Holds a stepper motor in line with a ball screw on a flat aluminium plate.

All positions are from the motor's axis and its front face:
- Motor: 42.3 mm square, 0.28 kg, 0.42 N m; pilot 22 mm; four M3 threads on a 31 mm square, 4.5 mm deep.
- Supporting plate: 22 mm below the axis, 7.9 mm thick, with two M5 threads 27 mm to each side and 6.35 mm in front of the motor's face.
- A shaft coupling of 20 mm diameter begins 12 mm in front of the motor's face and turns with the shaft.
- The motor must be removable together with this part, by screws reached from above.

A printer has two such drives; 100 printers are built a year.

The load is small: 0.42 N m on bolts 54 mm apart is 8 N. Alignment and access decide the shape.

It is a block of aluminium 6061-T6, 66 x 44 mm, milled from 12.7 mm stock. The 44 mm height puts the axis at 22 mm and keeps the motor's lower edge 0.85 mm off the plate. A 22.1 mm bore centres the pilot. It runs right through, because the coupling's end enters it by 0.7 mm.

The motor's M3 screws sit in counterbores 4.5 mm deep on the far side. Two 5.5 mm holes run the full height beside the motor, with counterbores on top, so both M5 bolts are reached from above. Being long, these holes are drilled from both edges. Around them 3.6 mm of the thickness remains on each side, and 1.6 mm at the counterbores.

The part in build123d (millimetres):

```python
"""Motor plate. Drawn about the motor's axis, y up, from the motor's face."""

from build123d import *

BAR_13 = 12.7
CLEAR = {2.5: 2.9, 3: 3.4, 4: 4.5, 5: 5.5, 6: 6.6}
COUNTERBORE = {2.5: 5.5, 3: 6.2, 4: 7.6, 5: 9.5}
LEAD_IN = 0.5
UP = (0, 0, 1)
DOWN = (0, 0, -1)
BACK = (0, 1, 0)
MOTOR_PITCH = 31
MOTOR_PILOT = 22
AXIS_H = 22
MOTOR_AT = -76
MOTOR_PLATE_W = 66
MOTOR_PLATE_PITCH = 54


def at_z(z, points):
    return [(p[0], p[1], z) for p in points]


def grid(a, b, centre=(0, 0)):
    """The corners of a rectangle; two points if one side is 0."""
    return sorted({(centre[0] + i * a / 2, centre[1] + j * b / 2) for i in (-1, 1) for j in (-1, 1)})


def seats(points, out, sunk=0):
    return [Plane(Vector(p) - Vector(out) * sunk, z_dir=out).location for p in points]


def rod(d, z0, z1, mode=Mode.ADD):
    with Locations((0, 0, (z0 + z1) / 2)):
        Cylinder(d / 2, z1 - z0, mode=mode)


def bore(d, z0, z1):
    rod(d, z0, z1, Mode.SUBTRACT)


def holes(points, out, d, depth):
    """Holes that start at points on a face that looks toward out. One of a screw's own diameter is tapped."""
    with Locations(*seats(points, out)):
        bore(d, -depth, 0)


def counterbored(points, out, size, depth, sunk):
    holes(points, out, CLEAR[size], depth)
    holes(points, out, COUNTERBORE[size], sunk)


def lead_in(points, out, d, size=LEAD_IN):
    """The chamfer at the mouth of a bore."""
    with Locations(*seats(points, out)):
        Cone(d / 2, d / 2 + size, size, align=(Align.CENTER, Align.CENTER, Align.MAX), mode=Mode.SUBTRACT)


MOTOR_HOLES = grid(MOTOR_PITCH, MOTOR_PITCH)
MOTOR_PLATE_HOLES = grid(MOTOR_PLATE_PITCH, 0, (0, MOTOR_AT + BAR_13 / 2))

with BuildPart() as plate:
    with BuildSketch():
        Rectangle(MOTOR_PLATE_W, 2 * AXIS_H)
        Circle(MOTOR_PILOT / 2 + 0.05, mode=Mode.SUBTRACT)
    extrude(amount=BAR_13)
    counterbored(at_z(BAR_13, MOTOR_HOLES), UP, 3, BAR_13, 4.5)
    lead_in([(0, 0, 0)], DOWN, MOTOR_PILOT + 0.1)
    counterbored([(x, AXIS_H, z - MOTOR_AT) for x, z in MOTOR_PLATE_HOLES], BACK, 5, 2 * AXIS_H, 6)

result = plate.part
```
